A robot's head is closed by two painted shells. This one forms face, crown and chin round a depth camera.

Datum: the centre of the camera's back, on the front face of an upright bracket plate 8 mm thick.

- Outer surface, supplied as a master: 150 wide, 138 deep, 162 high.
- Camera: 124 × 29 mm with round ends, 26 mm deep. It needs a free view and is fitted first.
- The plate has 3.4 mm holes at ±36, 26 up, and ±46, 23 down, reached from behind.
- The rear shell covers the back from 52 above to 53 below, and narrows forward over each ear to the plate.
- The head nods 25° up and 40° down on a neck with a collar 76 mm across. The nod axis lies 5 behind the datum and 56 below it. With the head level, the collar's axis stands 28 behind the datum; its top is 74 below, and its front is cut down to 91 below. The shell must go on from the front with the neck in place.
- No load but knocks, indoors. Volume: 50 a year.

Face, crown and chin in one shell, with a sunken panel and posts inside, would need a mould with several slides. For 50 a year I sinter it in PA12, then sand and paint it.

The skin is 2.5 mm thick. The face panel lies about 16 mm behind the head's front, and the camera's window in it measures 124.8 × 29.8 mm. The camera stands about 3.5 mm out of the panel, so the window's edge cannot enter its view.

Four posts, 8 mm across, run back from the panel to the bracket plate. Screws from behind cut their own threads in 2.2 mm pilot holes, so no screw shows in the face.

Underneath, a slot 84 mm wide clears the collar by 4 mm on each side. It is open to the rear, which lets the shell slide on past the neck.

The nod leaves less room. The chin's underside, 31 mm ahead of the nod axis and 18.7 mm below it, comes to 31 × sin 40° + 18.7 × cos 40° = 34.3 mm below the axis when the head is fully down. The collar's front lies 35 mm below it, so 0.7 mm is left, and sintering and paint can use that up. I try the first shell at full nod before it is painted, and sand the chin's underside if less than 0.5 mm stays free.

The part in FreeCAD (millimetres):

```python
"""Head front. The datum, the centre of the camera's back, is at (0, -28, 1624); the face looks toward -y, and z is up."""

import math
import FreeCAD as App
import Part
from FreeCAD import Vector

WALL = 2.5
HEAD_ROWS = [(1538, 18, 18, 16, 16, 2), (1541, 42, 42, 38, 38, 2.4), (1552, 59, 59, 57, 48, 3), (1568, 68, 68, 66, 58, 3.3), (1592, 74, 74, 69, 66, 3.6), (1620, 75, 75, 67, 69, 3.6),
             (1650, 73, 73, 65, 65, 3.5), (1673, 68, 68, 60, 58, 3.2), (1687, 57, 57, 50, 48, 2.9), (1696, 38, 38, 31, 35, 2.5), (1700, 12, 12, 10, 11, 2)]


def polar(radius, degrees):
    return radius * math.cos(math.radians(degrees)), radius * math.sin(math.radians(degrees))


def across(x):
    """Sketch plane square to x: its axes are y and z."""
    return App.Placement(Vector(x, 0, 0), App.Rotation(Vector(1, 1, 1), 120))


def facing(y):
    """Sketch plane square to y: its axes are x and z, and it extrudes toward -y."""
    return App.Placement(Vector(0, y, 0), App.Rotation(Vector(1, 0, 0), 90))


def line(start, end):
    return Part.LineSegment(start, end).toShape()


def spline(*points):
    curve = Part.BSplineCurve()
    curve.interpolate([Vector(u, v, 0) for u, v in points])
    return curve


def rod(d, start, end):
    way = Vector(*end) - Vector(*start)
    return Part.makeCylinder(d / 2, way.Length, Vector(*start), way)


def slot(d, start, end, y0, y1):
    """A round-ended bar between two points in x and z, from y0 to y1."""
    a, b = Vector(start[0], start[1], 0), Vector(end[0], end[1], 0)
    along = (b - a).normalize() * (d / 2)
    side = Vector(-along.y, along.x, 0)
    wire = Part.Wire([
        line(a - side, b - side),
        Part.Arc(b - side, b + along, b + side).toShape(),
        line(b + side, a + side),
        Part.Arc(a + side, a - along, a - side).toShape(),
    ])
    return slab(facing(y1), Part.Face(wire), y1 - y0)


def outline(*corners):
    """A face from corners (u, v), or (u, v, radius) where one is rounded."""
    points = [Vector(c[0], c[1], 0) for c in corners]
    bends = []  # where each corner starts, its middle, and where it ends
    for i, corner in enumerate(corners):
        p = points[i]
        if len(corner) == 3:
            radius = corner[2]
            back = (points[i - 1] - p).normalize()
            ahead = (points[(i + 1) % len(points)] - p).normalize()
            half = back.getAngle(ahead) / 2
            reach = radius / math.tan(half)
            middle = p + (back + ahead).normalize() * (radius / math.sin(half) - radius)
            bends.append((p + back * reach, middle, p + ahead * reach))
        else:
            bends.append((p, None, p))
    edges = []
    for i, (start, middle, end) in enumerate(bends):
        edges.append(line(bends[i - 1][2], start))
        if middle is not None:
            edges.append(Part.Arc(start, middle, end).toShape())
    return Part.Face(Part.Wire(edges))


def both_sides(*corners):
    """Corners of the right half, and their mirror images."""
    return [*corners, *((-c[0], *c[1:]) for c in corners[::-1])]


def slab(plane, face, thick):
    """The face laid on the plane and raised along its normal."""
    solid = face.extrude(Vector(0, 0, thick))
    solid.Placement = plane
    return solid


TAPPING_PILOT = 2.2  # for 2.9 screws in PA12


def blend(knots, rows, s):
    """The row at s, on curves through the given rows that never overshoot them."""
    rates = [[(v - u) / (q - p) for u, v in zip(a, b)] for a, b, p, q in zip(rows, rows[1:], knots, knots[1:])]
    slopes = [rates[0], *([2 * p * q / (p + q) if p * q > 0 else 0 for p, q in zip(a, b)] for a, b in zip(rates, rates[1:])), rates[-1]]
    k = min(max(sum(s > p for p in knots) - 1, 0), len(rows) - 2)
    h = knots[k + 1] - knots[k]
    t = (s - knots[k]) / h
    return [(1 + 2 * t) * (1 - t) ** 2 * a + t * (1 - t) ** 2 * h * p + t * t * (3 - 2 * t) * b + t * t * (t - 1) * h * q
            for a, b, p, q in zip(rows[k], rows[k + 1], slopes[k], slopes[k + 1])]


def ring(z, left, right, front, back, n, count=32):
    """Points round one row; the first lies toward the back."""
    points = []
    for k in range(count):
        c, s = polar(1, 360 * (k + 5.5) / count)
        r = (abs(c) ** n + abs(s) ** n) ** (-1 / n)
        points.append(Vector(r * c * (right if c > 0 else left), r * s * (back if s > 0 else front), z))
    return points


def sculpt(rows, wall=0.0, count=22):
    """A smooth solid lofted through rows; with wall, the room inside it."""
    knots = [0]
    for a, b in zip(rows, rows[1:]):
        knots.append(knots[-1] + math.hypot(b[0] - a[0], sum(abs(v - u) for u, v in zip(a[1:5], b[1:5])) / 4))
    net = [ring(*blend(knots, rows, knots[-1] * k / (count - 1))) for k in range(count)]
    sections = []
    for i, row in enumerate(net):
        below, above = net[max(i - 1, 0)], net[min(i + 1, count - 1)]
        row = [p - (row[(j + 1) % len(row)] - row[j - 1]).cross(above[j] - below[j]).normalize() * wall for j, p in enumerate(row)]
        if i in (0, count - 1):
            row = [Vector(p.x, p.y, sum(q.z for q in row) / len(row)) for p in row]
        curve = Part.BSplineCurve()
        curve.interpolate(Points=row, PeriodicFlag=True, Parameters=[float(k) for k in range(len(row) + 1)])
        sections.append(Part.Wire([curve.toShape()]))
    return Part.makeLoft(sections, True, False, False, 8)


def head_body(wall=0.0):
    return sculpt(HEAD_ROWS, wall, 26)


CAMERA, CAMERA_Z, CAMERA_BASE = (124, 29, 26), 1624, 95
HEAD_Y = -28
FACE_SCREWS = both_sides((36, 1650), (46, 1601))


def pilots(points, y, way, depth=10):
    return [rod(TAPPING_PILOT, (x, y, z), (x, y + way * depth, z)) for x, z in points]


def nape_outline(grow):
    """The back shell of the head seen from the side: a tongue that reaches forward over each ear."""
    edge = spline((90, 1684 + grow), (38, 1671 + grow), (-8 - grow, 1655 + grow), (-27 - grow, 1627), (-6 - grow, 1596 - grow), (44, 1576 - grow), (90, 1562 - grow))
    return Part.Face(Part.Wire([edge.toShape(), line(edge.EndPoint, edge.StartPoint)]))


def head_skin():
    skin = head_body().cut(head_body(WALL))
    neck = slab(App.Placement(Vector(0, 0, 1500), App.Rotation()), outline(*both_sides((42, -46, 24), (42, 100))), 1576 - 1500)
    return skin.cut(neck)  # the neck's way as the head nods


def face_panel():
    """The sunk face, with its bosses and the camera's window."""
    front = spline((-48.5, 1558), (-50.5, 1590), (-50.5, CAMERA_Z), (-47, 1660), (-38, 1696))
    back = spline((-46, 1558), (-48, 1590), (-48, CAMERA_Z), (-44.5, 1660), (-35.5, 1696))
    profile = Part.Face(Part.Wire([
        front.toShape(),
        line(front.EndPoint, back.EndPoint),
        back.toShape(),
        line(back.StartPoint, front.StartPoint),
    ]))
    panel = slab(across(0), profile, 90).fuse(slab(across(0), profile, -90)).removeSplitter()
    panel = panel.multiFuse([rod(8, (x, HEAD_Y, z), (x, -49 if z < CAMERA_Z else -47.5, z)) for x, z in FACE_SCREWS])
    panel = panel.common(head_body(1.2))
    return panel.cut([*pilots(FACE_SCREWS, HEAD_Y, -1), slot(CAMERA[1] + 0.8, (-CAMERA_BASE / 2, CAMERA_Z), (CAMERA_BASE / 2, CAMERA_Z), -100, 0)])


def make_head_front():
    shell = head_skin()
    shell = shell.cut(slab(across(-100), nape_outline(0.5), 200))
    shell = shell.cut(slab(facing(-25), outline(*both_sides((59, 1567, 28), (65, CAMERA_Z, 200), (57, 1680, 30))), 100))
    return shell.fuse(face_panel()).removeSplitter()


result = make_head_front()
Part.show(result)
```
